A carbon spring foot needs a block that joins its upright leaf to the ankle's coupling stud. Datum: the stud's axis and the block's top face, 117 mm above the floor.

- Stud: M18 x 1.5 thread, 11.5 mm long, under a flange of 36 mm. A 5 mm peg, 8 mm below the top, enters from behind and stops it turning.
- Leaf: 42 mm wide, 9 mm thick, front face 14 mm behind the axis, top 5 mm above the block. Round the stud it is scalloped down to the level of the block's top, at a radius of 24.5 mm there and 28 mm at the leaf's top, which clears the flange. It curves forward lower down and must be free to bend there.
- Two M8 x 20 screws through the leaf, 12 mm either side of centre, 18 mm below the top.
- Proof load: 2,240 N at the floor, 128 mm ahead of the leaf's face, leaning 6 degrees back.
- The leaf mustn't twist on its screws.
- As light as possible; wet shoes.
- 300 a year.

The load tries to swing the leaf's lower part forward and pull its top off the block. So the block has a web that the leaf bears on down to 39 mm below the top, 21 mm under the screws. The web's edge is 78 mm above the floor, so the load passes it at 128 x cos 6° - 78 x sin 6° = 119 mm. The proof moment there is about 267 N m, and 267 / 0.021 = 12.7 kN, or 6.4 kN in each M8 screw.

Below the web the seat steps 1.2 mm away from the leaf, so that it can bend freely. Two pointed wings, 2.3 mm thick with 0.2 mm of play, lie over the leaf's edges and stop it twisting.

The top is a round nose with a 40 mm rim under the stud's flange. The M18 thread runs down its centre, and a reamed hole takes the peg from behind. The stud comes with its own peg hole drilled, and in a thread with a chance start the two holes would meet only by luck when the stud is tight. So the thread is milled, and its start is set with a master stud in an anodised block: turned in by hand, the stud seats with its hole a few degrees short of straight back, and the wrench draws it round until the peg enters. One degree of turn is only 0.004 mm of height, yet it shifts the hole's mouth by 0.16 mm, more than the peg's play. So each block is tried with its own stud, and if that still stops short at full torque, the block's top is lapped until the peg enters. Lapping can go through the anodising, so the bared top then gets a conversion coating from a touch-up pen, which is too thin to matter to the turn. A stud whose hole comes round before it is tight is changed for another, as lapping would only take it further past.

It is milled from 7075 and anodised. An arch, a vault between the wings and a flute in each side take out metal that carries little.

The model, in CadQuery:

```python
"""Left foot adapter."""

from math import acos, atan2, cos, hypot, sin
import cadquery as cq

SIDES = (-1, 1)
BREAK = 0.5
LOW_ANKLE_Z = 124
SPIGOT_D = 18
PEG_D = 5
PEG_DROP = 8
PIN_PLAY = 0.03
LEAF_Y = 14
LEAF_T = 9
LEFT_FOOT = (LOW_ANKLE_Z, 42, 57, 43)
BLOCK_D, BLOCK_SHOULDER, BLOCK_CHIN, BLOCK_RIM = 38, 11, 16, (40, 4)
BLOCK_BOLTS = [(s * 12, -18) for s in SIDES]  # side by side, where the leaf's moment has run out
WING_T, WING_PLAY, WING_BACK, WING_POINT = 2.3, 0.2, (22, -39), (11, -51, 6)  # a wing lies over each edge of the leaf: its rear corner, and its rounded point
VAULT_WALL, VAULT_TOP, VAULT_R, WEB_Y, WEB_Z, WEB_R, WING_RELIEF = 7.5, -26, 14, 6, -40, 7, 1.2  # the hollow between the wings, and the web behind it; the leaf bears on that, and is free below
ARCH_W, ARCH_TOP, ARCH_FLOOR, FLUTE, FLUTE_AT = 16, -12, -11.5, (9, 28, 5.5), (4.5, -5)
FOOT_PITCH = 1.5  # the thread is milled, its start set so that the tight stud's peg hole faces back
FOOT_STUD_L = 11.5


def wing_x(foot):
    return foot[1] / 2 + WING_PLAY + WING_T


def block_plan(foot, d, height):
    """A round nose that runs out into the two wings."""
    r, w, back = d / 2, wing_x(foot), WING_BACK[0]
    touch = atan2(BLOCK_SHOULDER, w) - acos(r / hypot(w, BLOCK_SHOULDER))
    x, y = r * cos(touch), r * sin(touch)
    return (
        cq.Workplane("XY")
        .moveTo(-x, y)
        .threePointArc((0, -r), (x, y))
        .lineTo(w, BLOCK_SHOULDER)
        .lineTo(w, back)
        .lineTo(-w, back)
        .lineTo(-w, BLOCK_SHOULDER)
        .close()
        .extrude(-height)
        .edges("|Z")
        .filter(lambda e: abs(e.Center().y - BLOCK_SHOULDER) < 0.01)
        .fillet(4)
    )


def block_side_view(foot):
    front = -BLOCK_RIM[0] / 2 - BREAK
    return (
        cq.Workplane("YZ")
        .polyline([(WING_BACK[0], 0), (front, 0), (front, -BLOCK_CHIN), WING_POINT[:2], WING_BACK])
        .close()
        .extrude(foot[1], both=True)
        .edges("|X")
        .edges(cq.selectors.NearestToPointSelector((0, *WING_POINT[:2])))
        .fillet(WING_POINT[2])
        .edges("|X")
        .edges(cq.selectors.NearestToPointSelector((0, *WING_BACK)))
        .fillet(4)
    )


def upright(w, top, y, length):
    """A block from below the wings up to top, that runs forward from y."""
    low = WING_POINT[1] - 8
    return (
        cq.Workplane("XZ", origin=(0, y, 0))
        .center(0, (low + top) / 2)
        .rect(2 * w, top - low)
        .extrude(length)
    )


def vault(foot, top, r, y):
    """A round-topped way between the wings, which is open below."""
    return upright(wing_x(foot) - VAULT_WALL, top, y, 2 * BLOCK_D).edges("|Y and >Z").fillet(r)


def leaf_seat(foot):
    return upright(wing_x(foot) - WING_T, 8, LEAF_Y, -LEAF_T)


def wing_relief(foot):
    return (
        upright(wing_x(foot) - WING_T, WEB_Z + 1, LEAF_Y - WING_RELIEF, -LEAF_T)
        .edges("|Y and >Z")
        .fillet(3.2)
    )


def arch():
    return (
        cq.Workplane("XZ", origin=(0, ARCH_FLOOR, 0))
        .center(0, (WEB_Z + ARCH_TOP) / 2)
        .slot2D(ARCH_TOP - WEB_Z, ARCH_W, 90)
        .extrude(2 * BLOCK_D)
    )


def flute(foot, s):
    y, top = FLUTE_AT
    return (
        cq.Workplane("YZ", origin=(s * wing_x(foot), 0, 0))
        .center(y, top - FLUTE[1] / 2)
        .slot2D(FLUTE[1], FLUTE[0], 90)
        .extrude(-s * FLUTE[2])
    )


def drilled(x, z, *wall):
    """A hole forward from the leaf's seat, through points (diameter, depth)."""
    return (
        cq.Workplane("XY", origin=(x, LEAF_Y, z))
        .polyline([(0, 0), *((d / 2, -depth) for d, depth in wall)])
        .close()
        .revolve(360, (0, 0, 0), (0, 1, 0))
    )


foot = LEFT_FOOT

adapter = (
    block_plan(foot, BLOCK_D, -WING_POINT[1])
    .union(block_plan(foot, *BLOCK_RIM))
    .intersect(block_side_view(foot))
    .cut(leaf_seat(foot))
    .cut(wing_relief(foot))
    .cut(arch())
    .cut(vault(foot, VAULT_TOP, VAULT_R, WEB_Y))
    .cut(vault(foot, WEB_Z, WEB_R, WING_BACK[0]))
)
for s in SIDES:
    adapter = adapter.cut(flute(foot, s))

# the stud's threaded seat, with a flat floor
adapter = adapter.cut(cq.Workplane("XY").circle(SPIGOT_D / 2).extrude(-(FOOT_STUD_L + 1.2)))
adapter = adapter.cut(cq.Workplane("XY").circle((SPIGOT_D - FOOT_PITCH) / 2).extrude(-(FOOT_STUD_L + 3.5)))

# the leaf's bolts
for x, z in BLOCK_BOLTS:
    adapter = adapter.cut(drilled(x, z, (8, 0), (8, 12), (6.8, 12), (6.8, 14), (0, 14 + 0.3 * 6.8)))

# the reamed and countersunk peg hole
ream, countersink = PEG_D + PIN_PLAY, PEG_D + 0.8
adapter = adapter.cut(
    drilled(0, -PEG_DROP, (countersink, 0), (ream, (countersink - ream) / 2), (ream, 8), (0, 8 + 0.3 * ream))
)

result = adapter
```
